- Back iron below the lower magnet row of an ironless linear motor. Sizes are in mm from the track's middle along, and from its closed edge across.
- On top: 40 magnets, 13 × 35 × 4, at pitch 15, poles alternating, glued from 12 to 47 across.
- An equal row faces them over a 9 mm gap. The field is about 1.4 T × 8 / 17 = 0.66 T before leakage. An estimated 1.1 kN draws the rows together.
- A spine from 0 to 10 across holds the rows apart. It has M4 threads 6 across, at 0, ±55, ±165 and ±275 along, reached from below.
- Four M4 screws pass down through spine and yoke, 6 across, at ±110 and ±220 along, into the base's flat floor. The track slides in along that floor.
- The moving coil bar passes 48 across. Its coils reach ±260 along at the ends of travel.
- Clean indoor air; 180 a year.

The yoke has to carry flux from each magnet to its neighbours and hold forty of them at an exact pitch. Mild steel S235 does the first; milled ribs do the second. Nickel plating keeps rust off.

Half of a magnet's flux runs along the plate. At 4 mm thick it sees 0.66 × 6.5 / 4 = 1.1 T before leakage. At 2 mm it would see 2.1 T and saturate. An end magnet has only one neighbour, so nearly all its flux runs one way: up to 0.66 × 13 / 4 = 2.1 T, and the 4 mm plate saturates there too. That weakens the end poles, but the coils stop 40 mm short of the track's ends. Held only at the spine, 37 mm of its width hangs free against the pull: 1,100 × 37³ / (8 × 206,000 × 600 × 4³ / 12) = 0.01 mm at the edge.

Ribs 0.5 mm high leave 13.2 mm for each 13 mm magnet. They end 10 mm from the closed edge, so their ends also locate the spine. The plate is 600 × 47 mm, flush with the magnets and 1 mm clear of the coil bar. The seven spine screws are countersunk from below, so the track lies flat and slides.

The part in build123d (millimetres):

```python
"""Lower yoke. The magnets lie on z = 0; y = 0 is the middle of the plate's width, 23.5 from its closed edge at -Y.

TRACK_WALL_Y (the closed edge) and TRACK_SCREW_Y count from the middle of the motor stage instead.
"""

from functools import cache
from build123d import *

TRACK_WALL_Y = -30.5
POLES, POLE_PITCH = 40, 15
MAGNET_L = 13
MAGNET_PLAY = 0.2
YOKE_L, YOKE_W, YOKE_T, YOKE_RIB = POLES * POLE_PITCH, 47, 4, 0.5
SPINE_W = 10
YOKE_Y = TRACK_WALL_Y + YOKE_W / 2
TRACK_SCREW_X, TRACK_SCREW_Y = (-220, -110, 110, 220), -24.5
YOKE_SCREW_X = (-275, -165, -55, 0, 55, 165, 275)
CLEAR = {2.5: 2.7, 3: 3.4, 4: 4.5, 5: 5.5, 6: 6.6}
HEADS = {"ISO4762": {2.5: (4.5, 2.5, 2), 3: (5.5, 3, 2.5), 4: (7, 4, 3), 5: (8.5, 5, 4), 6: (10, 6, 5)},
         "ISO7380": {3: (5.7, 1.65, 2), 4: (7.6, 2.2, 2.5)},
         "ISO10642": {3: (6.72, 1.86, 2), 4: (8.96, 2.48, 2.5)}}
UP = (0, 0, 1)


def span(size, middle=0):
    return middle - size / 2, middle + size / 2


def facing(way, points):
    """Places at the points, with their z along way."""
    return [Location(Plane(p, z_dir=way)) for p in points]


def slab(x, y, z, mode=Mode.ADD):
    with Locations((sum(x) / 2, sum(y) / 2, sum(z) / 2)):
        Box(abs(x[1] - x[0]), abs(y[1] - y[0]), abs(z[1] - z[0]), mode=mode)


@cache
def turned(*outline):
    """A solid of (radius, z) corners about z."""
    with BuildPart() as part:
        with BuildSketch(Plane.XZ):
            Polygon((0, outline[0][1]), *[c for c in outline if c[0]], (0, outline[-1][1]), align=None)
        revolve(axis=Axis.Z)
    return part.part


def bore(face, points, *outline, mode=Mode.SUBTRACT):
    shape = turned(*outline)
    with Locations(*facing(face, points)):
        add(shape, mode=mode)


def drill(face, points, d, depth, blind=False):
    """Holes in the face that looks along `face`; a blind one ends in the drill's point."""
    bore(face, points, (d / 2, 0), (d / 2, -depth), (0, -depth - 0.3 * d * blind))


def countersink(face, points, d, depth):
    rim, hole = HEADS["ISO10642"][d][0] / 2, CLEAR[d] / 2
    bore(face, points, (rim, 0), (hole, hole - rim), (hole, -depth))


side = -1

back, screw_y = (0, 0, side), TRACK_SCREW_Y - YOKE_Y
with BuildPart() as part:
    slab(span(YOKE_L), span(YOKE_W), (0, side * YOKE_T))
    with BuildSketch():
        with Locations((0, SPINE_W / 2)):
            Rectangle(YOKE_L - POLE_PITCH, YOKE_W - SPINE_W)
        with GridLocations(POLE_PITCH, 0, POLES, 1):
            Rectangle(MAGNET_L + MAGNET_PLAY, YOKE_W, mode=Mode.SUBTRACT)
    extrude(amount=-side * YOKE_RIB)
    countersink(back, [(x, screw_y, side * YOKE_T) for x in YOKE_SCREW_X], 4, YOKE_T)
    through = [(x, screw_y, side * YOKE_T) for x in TRACK_SCREW_X]
    if back == UP:
        countersink(back, through, 4, YOKE_T)
    else:
        drill(back, through, CLEAR[4], YOKE_T)

result = part.part
```
